Two cross members in a sweeper's upper frame carry its roof. One also holds the rear door's actuators. The same part should serve in both places.

Measured from the robot's centreline and the frame's top face:

1. It joins steel tubes 31.75 mm square, whose inner faces are 702.35 mm apart, and its top is flush with theirs.
2. The roof stands on round feet, 19 mm across, 305 mm to each side. Each foot has an M6 thread that opens downward; the screw's head is 10 mm across and goes in from below.
3. Brackets for the door's actuators hang from it between 332 and 340 mm out. Each takes 500 N, nearly level and square to the member, 94 mm below its middle.

It is sheltered but damp. 300 are needed a year.

The door's actuators twist the member: 500 × 94 = 47,000 N mm at each bracket. A closed section resists this best. Square tube of 31.75 mm with a 1.5 mm wall sees 47,000 / (2 × 915 × 1.5) = 17 MPa in shear. It also matches the tubes that it meets, so a square saw cut, 702.35 mm long, is ready to weld. S235 welds to them without trouble.

The roof's screws should clamp only the upper wall. I drill that wall 6.6 mm at 305 mm each side of the middle, and the lower wall 12 mm, so that the heads pass. These holes lie inboard of the brackets, while the twist runs outward to the nearer end.

The bearer without the door's brackets is stronger than it need be, but one part covers both places.

CAD program (OpenSCAD, mm):

```openscad
// Roof bearer. It runs along z from one end, with y up; the robot's centreline is at z = 351.175 and the frame's top face at y = 15.875.

$fn = 96;

RAIL_W = 38.1;
TUBE = 31.75;
LIGHT_SECTION = [TUBE, TUBE, 1.5];
CLEAR_6 = 6.6;  // M6 clearance hole
CAP_HEAD_6 = 10;  // ISO 4762: M6 head
RAIL_IN = 348;
ROOF_FOOT_Y = 305;
SIDES = [-1, 1];
eps = 0.1;

RAIL_Y = RAIL_IN + RAIL_W / 2;
POST_IN = RAIL_Y - TUBE / 2;

module oblong(w, h, r) {
    offset(r = r) offset(delta = -r) square([w, h], center = true);
}

// Holes along y through what lies within reach of each point, either way.
module holes(d, points, reach = 40) {
    for (p = points)
        translate(p) rotate([90, 0, 0]) cylinder(d = d, h = 2 * reach, center = true);
}

// Stock tube from z = 0 up.
module box_tube(section, length) {
    w = section[0];
    h = section[1];
    wall = section[2];
    difference() {
        linear_extrude(length) oblong(w, h, 1.5 * wall);
        translate([0, 0, -eps])
            linear_extrude(length + 2 * eps) oblong(w - 2 * wall, h - 2 * wall, wall / 2);
    }
}

module roof_bearer() {
    difference() {
        box_tube(LIGHT_SECTION, 2 * POST_IN);
        // the screws' heads pass the lower wall
        for (hole = [[CLEAR_6, TUBE / 2], [CAP_HEAD_6 + 2, -TUBE / 2]])
            holes(hole[0], [for (s = SIDES) [0, hole[1], POST_IN + s * ROOF_FOOT_Y]], 4);
    }
}

roof_bearer();
```
